Between a differential's bevel pinion and the iron case sits a thrust washer, two to a unit and 200,000 a year. Both neighbours are spheres about the same centre: the pinion's hard back has a radius of 41.98 mm and the case's seat 43 mm, in a dish 43.8 mm across, and a 15.95 mm shaft passes through the middle. The pinion presses outward with up to 6.4 kN and turns only when the car corners or a wheel slips, in splashed oil that arrives along the shaft, and the play left between the three should be about 0.02 mm.

The gap between the spheres is 1.02 mm, so 1 mm strip leaves the 0.02 mm of play. The washer is dished to the same centre, with radii of 42 and 43 mm, and so bears over its whole face and lets the pinion find its own centre.

Hard strip would resist dishing. I take soft DC01, blank it, dish it, pierce it and then harden the skin, which gives the pinion a surface that wears slowly.

The outside diameter is 34 mm, well inside the 43.8 mm dish. With the 16.4 mm hole the projected area is 697 mm², and 6.4 kN gives 9 MPa. The hole is 0.45 mm larger than the shaft, so the washer floats and oil can get past.

The model, in FreeCAD:

```python
"""Pinion washer."""

import FreeCAD as App
import Part
from FreeCAD import Vector

SEAT_R = 43  # spherical pinion seats
WASHER_T = 1
DISH_BORE = 16.4
DISH_D = 34

ring = Part.makeCylinder(DISH_D / 2, SEAT_R).cut(
    Part.makeCylinder(DISH_BORE / 2, SEAT_R)
)
washer = ring.common(Part.makeSphere(SEAT_R)).cut(
    Part.makeSphere(SEAT_R - WASHER_T)
)

result = washer
Part.show(result)
```
